Hot gas from a breaker's arc chute must not reach the spring mechanism beside it. This part closes the chute on that side and above. Datum in mm: y from the chute face that looks at the mechanism, positive into the chute; z from the chute's top.
- Chute: 21 wide, 19 long, upper near corner bevelled 3.1 × 3.7. Open on top between side walls 17 apart. Its top steel plate, z −2.4 to −1.4, has a notch for the arm that narrows from 8 wide at y 2 to 7 at y 10.4.
- Case pocket: 22 wide, y −2 to 24.8, top at z 1.9. In the centre pole this top is open up to y 19.6, and a fixed 4 mm pin crosses at y 8.4, z 3.9. A copper strap lies below, top at z −24.9.
- Contact arm: 2.5 thick, swings up through the near face. A fault throws it up; its end must be stopped at y 3.4, z −1.65.
- In the centre pole, two springs 7.5 across pass at x ±8.45. Their axis runs from y −6.7, z −2.5 to y 11.1, z 18.6.
- One design for all three poles; 300,000 a year.

I make the hood as an angle: a roof 1.8 mm thick and a curtain that hangs down to just above the strap and tapers from 1.5 mm thick to 1.1 mm at its foot. It rests on the chute and is trapped under the top of the pocket, in the centre pole also under the fixed pin, so it needs no fastener. Flame-retardant nylon with 30% glass insulates and takes the arm's blow.

The arm needs a way through, so the curtain has a slot that narrows with the draft from 4 mm at its foot to 3.5 mm at the top, 0.75 to 0.5 mm clear of each side of the arm. The slot ends at the arm's highest position. There a pad 6 mm wide hangs 1.65 mm below the roof and stops the arm's end. With the arm up, about 75 mm² of the slot stays open, so some hot gas still reaches the mechanism: the hood screens it but does not seal it. That misses the brief. The arm sweeps the slot, so no fixed wall can close it: the slot needs two leaves of flexible, heat-proof insulating sheet that meet at its middle and part only round the arm. They are still to be drawn, and the short-circuit test must then show that they keep the gas from the mechanism and do not hold the arm back.

A square outer corner would stand in the path of the centre pole's springs. I bevel it by 4.1 × 4.9 mm, parallel to them, which leaves about 0.35 mm. The same bevel does no harm in the other poles. The width is 21.7 mm, and injection moulding needs no slides.

CAD program (OpenSCAD, mm):

```openscad
// Arc hood. Roof and curtain shut the chute off from the mechanism, but for the arm's slot; a pad stops the blown-open arm.
// The brief's datum lies at y 27.4, z 44.4 here.

$fn = 96;

DRAFT = 0.6;
PLAY = 0.2;
END = 82;
PAD_Z = 19.5;
BULKHEAD = [52.2, 53.7];
SHAFT = [-1, 22.5];
ARM_LIFT = 32;
ARM_PIN = [0, 1.5];
DRIVE_PIN = [13, -6];
REACH = 35;
ARM_H = 4.2;
ARM_R = 2.3;
TIP = [5, 6, 1.5];
CHUTE_W = 22;
CHUTE_Y = [27.4, 46.4];
CHUTE_TOP = 44.4;
HOOD_Y = 25.6;
HOOD_TOP = 46.2;
HOOD_BEVEL = [4.1, 4.9];
HANGER = [26.3, 59.5];
UPPER = 18.5;
LOWER = 28.1;
LEVER_T = 2.5;

function turned(point, angle, shift = [0, 0]) =
    let (c = cos(angle), s = sin(angle))
    shift + [point[0] * c - point[1] * s, point[0] * s + point[1] * c];

function heading(a, b) = atan2(b[1] - a[1], b[0] - a[0]);

// The corner of a triangle that lies to the left of its side a-b.
function apex(a, from_a, b, from_b) =
    let (d = norm(b - a))
    turned([from_a, 0], heading(a, b) + acos((from_a * from_a + d * d - from_b * from_b) / (2 * from_a * d)), a);

PIN_ON = apex(HANGER, UPPER + LOWER, SHAFT, norm(DRIVE_PIN));
SHUT = heading(SHAFT, PIN_ON) - heading([0, 0], DRIVE_PIN);  // turn of the arm's carrier from the contacts' first touch to fully on
ARM_END = REACH + TIP[1] / 2;
ARM_STOP = turned([ARM_END - ARM_R, ARM_H - ARM_R] - ARM_PIN, SHUT + ARM_LIFT, turned(ARM_PIN, SHUT, SHAFT))[1] + ARM_R;

// Drafted block or pocket, centred on x = 0; it narrows from level zs[0] to zs[1].
module block(width, ys, zs) {
    function corners(z) =
        let (inset = abs(z - zs[0]) * tan(DRAFT), x = width / 2 - inset, y0 = ys[0] + inset, y1 = ys[1] - inset)
        [[-x, y0, z], [x, y0, z], [x, y1, z], [-x, y1, z]];

    polyhedron(
        points = concat(corners(min(zs)), corners(max(zs))),
        faces = [[0, 1, 2, 3], [4, 5, 1, 0], [5, 6, 2, 1], [6, 7, 3, 2], [7, 4, 0, 3], [7, 6, 5, 4]]
    );
}

run = HOOD_BEVEL[0];
rise = HOOD_BEVEL[1];
inner = CHUTE_Y[0] - PLAY;

// Space under the roof and behind the curtain
module chute_profile() {
    polygon([
        [inner - 0.25, PAD_Z],
        [inner, CHUTE_TOP - 3.7],
        [inner + 3.1, CHUTE_TOP],
        [END, CHUTE_TOP],
        [END, PAD_Z]
    ]);
}

// Bevel on the outer top edge, run on past both faces
module bevel_profile() {
    polygon([
        [HOOD_Y - run, HOOD_TOP - 2 * rise],
        [HOOD_Y + 2 * run, HOOD_TOP + rise],
        [HOOD_Y - run, HOOD_TOP + rise]
    ]);
}

union() {
    difference() {
        block(CHUTE_W - 0.3, [HOOD_Y, BULKHEAD[0] - PLAY], [HOOD_TOP, PAD_Z + 0.3]);
        rotate([90, 0, 90])
            linear_extrude(height = 2 * CHUTE_W, center = true) {
                chute_profile();
                bevel_profile();
            }
        // Slot for the arm
        block(LEVER_T + 1.5, [HOOD_Y - 1, inner + 3], [PAD_Z, ARM_STOP]);
    }
    // Pad that stops the arm
    block(6, [inner + 1.3, inner + 5.5], [CHUTE_TOP + 0.1, ARM_STOP]);
}
```
